- Job: keep dust and splashes (IP54) out of a belt room in a robot's forearm, between an aluminium casting and a plastic cover.
- Shared outline: arcs of 58.5 mm radius about the datum and 55.5 mm radius about a point 197 mm behind it, joined by straight flanks.
- The casting's seat runs 11 mm in from that outline. The cover's wall is 3 mm thick, but its feet at the screws reach 12.65 mm in.
- Seven sleeves, 6.5 mm in diameter, hold the cover 1.3 mm off the casting. They stand at (52.8, 0), (−45.9, ±52.1), (−149.9, ±50.5) and (−222.7, ±42.6).
- The cover is flexible and comes off for belt service.
- Each arm has two such rooms: 2,000 a year.

A plastic cover cannot press hard between its screws, so the seal must be soft. Closed-cell foam, 2 mm thick, is squeezed by a third to the 1.3 mm that the sleeves set.

The ring follows the shared outline and is 13 mm wide, just enough to lie under the whole of the cover's feet. It overhangs the casting's seat by 2 mm, into free space.

At each sleeve there is a 7.5 mm notch, open to the outside. The sleeve stands on bare metal, and the cover goes on with its sleeves pressed in, over a gasket that already lies in place. Behind each notch 3.5 mm of foam runs on unbroken, of which 1.5 mm lies on the casting. That is the narrowest part of the seal and the place to watch in a splash test.

The shape is flat with no small detail, so a steel-rule die cuts it in one stroke.

CAD program (CadQuery, mm):

```python
"""Forearm gasket."""

import math
import cadquery as cq

FOREARM_LENGTH = 640
FOAM = 2
FOAM_WIDE = 13
LIMITER = (4.8, 6.5)
FORK_BACK = 443
FORK_BACK_R = 55.5
FORK_R = 58.5

# x, y and the way in which each screw's groove opens
SCREWS = (
    (52.7, 0, 0),
    (-45.9, 52.1, 91),
    (-45.9, -52.1, -91),
    (-149.9, 50.5, 91),
    (-149.9, -50.5, -91),
    (-222.7, 42.6, 121),
    (-222.7, -42.6, -121),
)


def fork_outline(inset):
    """The fork from the side, about the wrist centre."""
    r1, r2 = FORK_R - inset, FORK_BACK_R - inset
    tip = FORK_BACK - FOREARM_LENGTH
    x = (r1 - r2) / tip
    y = math.sqrt(1 - x**2)
    return (
        cq.Workplane("XY")
        .moveTo(r1 * x, r1 * y)
        .threePointArc((r1, 0), (r1 * x, -r1 * y))
        .lineTo(tip + r2 * x, -r2 * y)
        .threePointArc((tip - r2, 0), (tip + r2 * x, r2 * y))
        .close()
    )


def notch(x, y, way):
    """Where a cover's limiter passes its gasket."""
    wide = LIMITER[1] + 2 * 0.5
    return (
        cq.Workplane("XY")
        .center(3, 0)
        .slot2D(6 + wide, wide)
        .extrude(FOAM)
        .rotate((0, 0, 0), (0, 0, 1), way)
        .translate((x, y, 0))
    )


sheet = fork_outline(0).extrude(FOAM).cut(fork_outline(FOAM_WIDE).extrude(FOAM))
for screw in SCREWS:
    sheet = sheet.cut(notch(*screw))

result = sheet
```
